- A child poses this arm of a pocket toy robot by hand. It lifts outward by 70 degrees about a shoulder pin and must stay put.
- Datum: the pin's centre, arm hanging; the pin runs front to rear.
- Pin: 1.2 mm across, held in a ball of 9.4 mm with a slot 2.8 mm wide.
- Stop: a block in that slot, outside a radius of 3.55 mm, from 190 to 225 degrees (0 is outward, 90 up).
- Friction comes from an O-ring, 3 x 1 mm, that rubs on the slot's rear cheek and wants 0.2 mm of squeeze.
- The body's wheel cover reaches 1.0 mm outside the pin; nothing may stand more than 8.2 mm outside it.
- A child may force the arm against its stop with 0.34 N m.
- It should look like a bent arm with a hand. 300,000 a year.

Elbow and wrist needn't move, so the whole arm is one ABS moulding, with the forearm bent 46 degrees forward and a dome in a ring as a false elbow.

A 2.6 mm tongue enters the slot with 0.1 mm on each side. Its rear face has a groove 0.6 mm deep, which squeezes the ring by 0.2 mm once the tongue rests on the front cheek. The tongue is cut back to a radius of 3.4 mm between 120 and 225 degrees. The stop's 35 degrees then leave 70 for the lift.

Forearm, elbow and upper arm are cored from the body's side, where it doesn't show, to avoid sinks; the forearm's walls are about 1 mm. Forearm and fingers stay 1.1 mm outside the pin and clear the wheel cover.

Forced with 0.34 N m, the tongue's root sees 340 / (2.6 x 4.7² / 6) = 36 MPa, near the yield of ABS, so it needs a test. A plate with two pockets decorates the forearm.

CAD program (build123d, mm):

```python
"""Left arm."""

import math
from functools import cache
from build123d import *

SEAM = 0.1  # gap on each side of the tongue
POST_DRAFT = math.tan(math.radians(1))
BALL_R = 4.7
CORD = 1
SQUEEZE = 0.2
LIFT_RING = 3
RING_GROOVE = 1.35
TONGUE, TONGUE_HUB_R, STOP_FROM, STOP_TO, LIFT = 2.6, 3.4, 190, 225, 70
PIN_D = 1.2
ARM_MID, UPPER_ARM_MID, ELBOW_Z, ELBOW_BEND, FOREARM_BACK = 3.2, 2.4, -9, 46, 0.75  # from the shoulder pin; the forearm's axis passes behind the elbow's
SHOULDER_DROP, SHOULDER_LEAN, SHOULDER_FILLET = 4.9, 7, 0.4  # the upper arm ends in a flat shoulder under the ball
UPPER_ARM_ROWS = [(2.2, 2.4, -0.9, 3.7), (5, 2.4, -0.3, 4.4), (9, 2.4, 0.9, 5.4)]  # along, half width, inner x, outer x
ELBOW_R, ELBOW_IN, ELBOW_OUT, ELBOW_CAP_R, ELBOW_CROWN = 2.55, 0, 5.8, 1.8, 6.6
ELBOW_CORE_D, ELBOW_CORE_LONG, ELBOW_CORE_X = 2.7, 4.5, 3.7
FOREARM_ROWS = [(1.5, 2.2, 1.9, 4.8), (2.2, 3.1, 1.35, 5.7), (5, 4.1, 1.15, 6.95), (8, 4.55, 1.15, 7.6), (10.5, 4.55, 1.15, 7.65), (12.3, 4.3, 1.2, 7.1), (13.4, 3.85, 1.45, 6.2), (14, 3.25, 2, 5.2), (14.2, 2.4, 2.7, 4.2)]
HOLLOW_FROM, HOLLOW_TO, ARM_WALL = 3.3, 12.8, 1
PANEL_FROM, PANEL_TO, PANEL_HALVES, PANEL_CORNER, PANEL_PROUD, PANEL_EDGE = 3.8, 10.1, (2.2, 2.7), 0.6, 0.5, 0.25
POCKETS, POCKET_SIZE = (5.7, 8.3), (1.4, 3.2)  # along the panel
FINGER_R, FINGER_PITCH, FINGER_ROOT, FINGER_X, FINGER_CURL_R = 1.2, 2.3, 12.8, 4.1, 7
FINGERS = [(-FINGER_PITCH, 35), (0, 41), (FINGER_PITCH, 35)]  # across, degrees of curl
RUN = 0.12
SIDES = (1, -1)  # the tongue's rear and front; also the plate's two edges
FAR = 60


def polar(centre, radius, angle):
    return centre[0] + radius * math.cos(math.radians(angle)), centre[1] + radius * math.sin(math.radians(angle))


def outline(points):
    """A face through (u, v) or (u, v, corner radius)."""
    with BuildSketch() as face:
        with BuildLine():
            Polyline(*[p[:2] for p in points], close=True)
        make_face()
        for u, v, radius in [p for p in points if len(p) > 2]:
            fillet(face.vertices().sort_by_distance((u, v, 0))[0], radius)
    return face.sketch


def prism(plane, face, start, end):
    with BuildPart() as body:
        with BuildSketch(plane.offset(start)):
            add(face)
        extrude(amount=end - start, dir=plane.z_dir)
    return body.part


def turned(profile, plane=Plane.XY):
    """A body of revolution about the plane's normal, from (radius, height) or (radius, height, corner radius)."""
    with BuildPart() as body:
        with BuildSketch(Plane(plane.origin, x_dir=plane.x_dir, z_dir=-plane.y_dir)):
            add(outline(profile))
        revolve(axis=Axis(plane.origin, plane.z_dir))
    return body.part


def stepped(plane, *rims):
    """A solid round body through (height, diameter)."""
    return turned([(0, rims[0][0]), *[(d / 2, s) for s, d in rims], (0, rims[-1][0])], plane)


def x_axis(at, side=1, turn=90):
    return Plane((0, *at), x_dir=(0, *polar((0, 0), 1, turn)), z_dir=(side, 0, 0))


def tapered(plane, near, start, far, end):
    """A drafted prism between two like faces."""
    with BuildPart() as body:
        for face, height in ((near, start), (far, end)):
            with BuildSketch(plane.offset(height)):
                add(face)
        loft(ruled=True)
    return body.part


def rectangle(u, v, wide, high, radius=0):
    corner = (radius,) if radius else ()
    return outline([(u + a * wide / 2, v + b * high / 2, *corner) for a, b in ((-1, -1), (1, -1), (1, 1), (-1, 1))])


def slot(u, v, long, wide):
    with BuildSketch() as face:
        with Locations((u, v)):
            SlotOverall(long, wide)
    return face.sketch


def oval(half, front, rear, full_front, full_rear, widest, count=28):
    """Points of a closed section, from its rear; fullness 2 is an ellipse, 4 nearly square."""
    points = []
    for k in range(count):
        c, s = polar((0, 0), 1, 360 * k / count)
        full, deep = (full_rear, rear - widest) if c > 0 else (full_front, widest - front)
        r = (abs(s) ** full + abs(c) ** full) ** (-1 / full)
        points.append((half * r * s, widest + deep * r * c))
    return points


def ring(points):
    return Wire([Edge.make_spline([Vector(p) for p in points], periodic=True, parameters=list(range(len(points) + 1)))])


def sector(radius, start, end, inner=0):
    with BuildSketch() as face:
        with BuildLine():
            for r in (radius, inner):
                CenterArc((0, 0), r, start, end - start)
            for angle in (start, end):
                Line(polar((0, 0), inner, angle), polar((0, 0), radius, angle))
        make_face()
    return prism(Plane.XZ, face.sketch, -BALL_R, BALL_R)


def forearm_plane():
    """At the elbow: its x runs across the forearm, its y inward, its normal toward the hand."""
    down, ahead = polar((0, 0), 1, ELBOW_BEND)
    return Plane((0, FOREARM_BACK * down, ELBOW_Z - FOREARM_BACK * ahead), x_dir=(0, -down, ahead), z_dir=(0, -ahead, -down))


def limb(plane, rows, full_in, full_out, out=0, widest=ARM_MID):
    """A loft through (along, half width, inner x, outer x), widest at the arm's parting."""
    def section(along, half, inner, outer):
        return ring([plane.origin + plane.z_dir * along + plane.x_dir * v + Vector(x + out, 0, 0) for v, x in oval(half, outer, inner, full_out, full_in, widest, 24)])
    return Solid.make_loft([section(*row) for row in rows])


def curl_plane():
    """The fingers curl about its normal; they start on its x and turn toward its y."""
    plane = forearm_plane()
    return Plane(plane.origin + plane.z_dir * FINGER_ROOT + Vector(FINGER_X - FINGER_CURL_R, 0, 0), x_dir=(1, 0, 0), z_dir=Vector(1, 0, 0).cross(plane.z_dir))


def finger(across, curl):
    plane = curl_plane().offset(across)
    with BuildPart() as body:
        with BuildSketch(Plane(plane.from_local_coords((FINGER_CURL_R, 0, 0)), x_dir=(-1, 0, 0), z_dir=plane.y_dir)):
            Circle(FINGER_R)
        revolve(axis=Axis(plane.origin, plane.z_dir), revolution_arc=curl)
        with Locations(Plane(plane.from_local_coords(polar((0, 0), FINGER_CURL_R, curl)), x_dir=-plane.y_dir, z_dir=(1, 0, 0))):
            Sphere(FINGER_R + 0.05)
    return body.part


def forearm_face():
    """Along and across the forearm, seen from outside."""
    return Plane(forearm_plane().origin, x_dir=forearm_plane().z_dir, z_dir=(1, 0, 0))


def arm_hollows():
    """Forearm, elbow and upper arm are cored out from the body's side."""
    rows = [(along, half - ARM_WALL, -3, outer - ARM_WALL - 0.1) for along, half, _, outer in FOREARM_ROWS[1:-2]]
    ends = [rectangle((HOLLOW_FROM + HOLLOW_TO) / 2, 0, HOLLOW_TO - HOLLOW_FROM - less, FAR / 2) for less in (0, 0.8)]
    forearm = limb(forearm_plane(), rows, 4, 3, widest=0).intersect(tapered(forearm_face(), ends[0], 0.5, ends[1], 8))
    mouth, floor = [slot((ELBOW_CORE_LONG - ELBOW_CORE_D) / 2, 0, ELBOW_CORE_LONG - less, ELBOW_CORE_D - less) for less in (0, 0.3)]
    return [*forearm.solids(), tapered(x_axis((0, ELBOW_Z)), mouth, -1, floor, ELBOW_CORE_X)]


def tongue_side(way, reach=FAR / 4):
    """Room for a cheek of the ball's fork, down to the arm's flat shoulder. The rear face has the O-ring's groove"""
    face, mean, floor = TONGUE / 2, (LIFT_RING + CORD) / 2, TONGUE / 2 + 2 * SEAM - (CORD - SQUEEZE)
    bore, plane = (PIN_D + RUN) / 2, Plane((0, 0, 0), x_dir=(0, 0, 1), z_dir=(0, way, 0)).rotated((0, -SHOULDER_LEAN, 0))
    near, far = [rectangle(0, 0, 2 * (SHOULDER_DROP + grow), 2 * (SHOULDER_DROP + 1 + grow)) for grow in (0, 2.5 * POST_DRAFT * (reach - face))]
    with BuildPart() as room:
        add(tapered(plane, near, face, far, reach))
        fillet(room.faces().sort_by(Axis(plane.origin, plane.z_dir))[0].edges().sort_by(Axis.Z)[0], SHOULDER_FILLET)
        add(stepped(plane, (0, 2 * bore), (face - 0.3, 2 * bore), (face, 2 * bore + 0.6)))
        if way > 0:
            add(turned([(mean + side * RING_GROOVE / 2, y) for side, y in ((-1, face), (-1, floor), (1, floor), (1, face))], plane))
    return room.part


def forearm_panel():
    """A plate on the outer side of the forearm, wider toward the hand, with two pockets."""
    face = forearm_face()
    corners = [(along, way * half, PANEL_CORNER) for way in SIDES for along, half in list(zip((PANEL_FROM, PANEL_TO), PANEL_HALVES))[::way]]
    with BuildPart() as panel:
        add(limb(forearm_plane(), FOREARM_ROWS, 5, 2.6, PANEL_PROUD))
        add(prism(face, outline(corners), ARM_MID + 1, FAR), mode=Mode.INTERSECT)
        fillet(panel.faces().sort_by(Axis.X)[-1].edges(), PANEL_EDGE)
        add([prism(face, rectangle(along, 0, *POCKET_SIZE, 0.4), ARM_MID, FAR) for along in POCKETS], mode=Mode.SUBTRACT)
    return panel.part


@cache
def make_left_arm():
    upper = Plane((0, 0, 0), x_dir=(0, 1, 0), z_dir=(0, 0, -1))
    with BuildPart() as tongue:
        Sphere(BALL_R, rotation=(90, 0, 180))
        add(sector(2 * BALL_R, STOP_FROM - LIFT, STOP_TO, TONGUE_HUB_R), mode=Mode.SUBTRACT)
        add(limb(upper, UPPER_ARM_ROWS, 5, 5, widest=UPPER_ARM_MID))
        add([tongue_side(way) for way in SIDES], mode=Mode.SUBTRACT)
    with BuildPart() as elbow:  # a false pivot: a low dome in a ring
        with BuildSketch(Plane.XY.offset(ELBOW_Z)):
            with BuildLine():
                dome = TangentArc((ELBOW_CROWN, 0), (ELBOW_OUT, ELBOW_CAP_R), tangent=(0, 1))
                Polyline(dome @ 1, (ELBOW_OUT, ELBOW_R - 0.05), (ARM_MID, ELBOW_R), (ELBOW_IN, ELBOW_R - 0.05), (ELBOW_IN, 0), dome @ 0)
            make_face()
            fillet(vertices().group_by(Axis.Y)[-2], 0.3)
        revolve(axis=Axis((0, 0, ELBOW_Z), (1, 0, 0)))
    with BuildPart() as part:
        add([tongue.part, limb(forearm_plane(), FOREARM_ROWS, 5, 2.6)])
        add(elbow.part)
        add(forearm_panel())
        for across, curl in FINGERS:
            add(finger(across, curl))
        add(arm_hollows(), mode=Mode.SUBTRACT)
    return part.part


result = make_left_arm()
```
